- 300 a year. Carries the sprung lower bearing of a 48,000 rpm spindle and is fitted from below.
- Datum: the downward face in the pump's base against which it seats; heights are upward from there.
- Base bore: 30 mm H7, from 0 to 18. Below the face is a cavity 66 mm across and 10 mm high. Beyond 24.5 mm radius it holds other screw heads.
- A steel cup, 26.5 mm across and 11 mm high, holds the bearing. It floats on two O-rings that need a 26.6 mm bore. Its underside is at 5.3, on a 0.5 mm shim, 19 x 26 mm.
- A balance nut, 21.5 mm across, spins between −0.5 and 3.5. It is fitted and trimmed from below afterwards.
- A wiring well, 20 mm across, opens in the seating face 32.5 mm out at 171°. So does a 7 mm hole for the leads, 20 mm out at the same angle.
- Axial load: 30 N from the spring. Fore-vacuum.

What counts is that the cup's bore runs true to the base, so spigot and bore are turned together from 6061-T6, true within 0.02 mm. The spigot is 29.99 mm, 17 mm long, and leaves a 1.7 mm wall round the 26.6 mm bore. That is ample for 30 N.

The bore stops on a floor 4.8 mm above the seating face, which puts the shim's top and the cup at 5.3. The floor is open at 23 mm. The balance nut spins inside that opening with 0.75 mm a side, while 1.5 mm of the shim's width still rests on the floor.

A 46 mm flange, 4 mm thick, takes three M4 screws on a 19 mm radius. The nearest ones lie 60° from the wiring well, in solid metal. A chamfer at the mouth of the bore leads the O-rings in.

The model, in build123d:

```python
"""Bearing holder, upright as fitted. Its z = 0 is the flange's underside, 4 mm below the seating face.

LOWER_Z, BASE_Z, CUP_Z and HOLDER_Z are heights over the pump's underside.
"""

from build123d import *

EDGE, FINE = 0.5, 0.3  # chamfers
FIT = 0.01
CLEAR = {3: 3.4, 4: 4.5, 5: 5.5}
PLATE_H = 15
BASE_Z = PLATE_H
CELLAR_H = 10
HOLDER_D = 30
SOCKET_ANGLE = 171
HOLDER_SCREWS = (19, 3, SOCKET_ANGLE + 60)
LOWER = dict(z=33, bore=8, d=22, h=7, ball=4, inner_land=12.5, outer_land=17.6)  # bearing 608; z is its underside
LOWER_Z = LOWER["z"]
FLOAT = 0.1
DAMPER_ROOM = 1.3
WAVE_H = 1.2
SHIM_T = 0.5
CUP_GROOVE = 24
CUP_FLOOR = 1.5
CUP_D, CUP_Z = CUP_GROOVE + 2 * DAMPER_ROOM - FLOAT, LOWER_Z - WAVE_H - CUP_FLOOR
HOLDER_FLANGE_D, HOLDER_FLANGE_H, HOLDER_H, HOLDER_BORE = 46, 4, 21, 23
HOLDER_Z = BASE_Z + CELLAR_H - HOLDER_FLANGE_H
HOLDER_FLOOR = CUP_Z - SHIM_T - HOLDER_Z
HOLDER_OUT = [(HOLDER_FLANGE_D, 0, FINE), (HOLDER_FLANGE_D, HOLDER_FLANGE_H, FINE), (HOLDER_D - FIT, HOLDER_FLANGE_H), (HOLDER_D - FIT, HOLDER_H, FINE)]
HOLDER_IN = [(CUP_D + FLOAT, HOLDER_H, EDGE), (CUP_D + FLOAT, HOLDER_FLOOR), (HOLDER_BORE, HOLDER_FLOOR), (HOLDER_BORE, 0)]


def corner(profile, i):
    """Corner i of a profile as (radius, z): one point, or the two ends of its chamfer."""
    before, here, after = (Vector(p[0] / 2, p[1]) for p in (profile[k % len(profile)] for k in (i - 1, i, i + 1)))
    ends = [here + (p - here).normalized() * size for size in profile[i][2:] for p in (before, after)]
    return [(p.X, p.Y) for p in ends or [here]]


def section(profile):
    with BuildSketch(Plane.XZ) as sketch:
        Polygon(*[p for i in range(len(profile)) for p in corner(profile, i)], align=None)
    return sketch.sketch


with BuildPart() as holder:
    revolve(section(HOLDER_OUT + HOLDER_IN), Axis.Z)
    with PolarLocations(*HOLDER_SCREWS):
        Hole(CLEAR[4] / 2)

result = holder.part
```
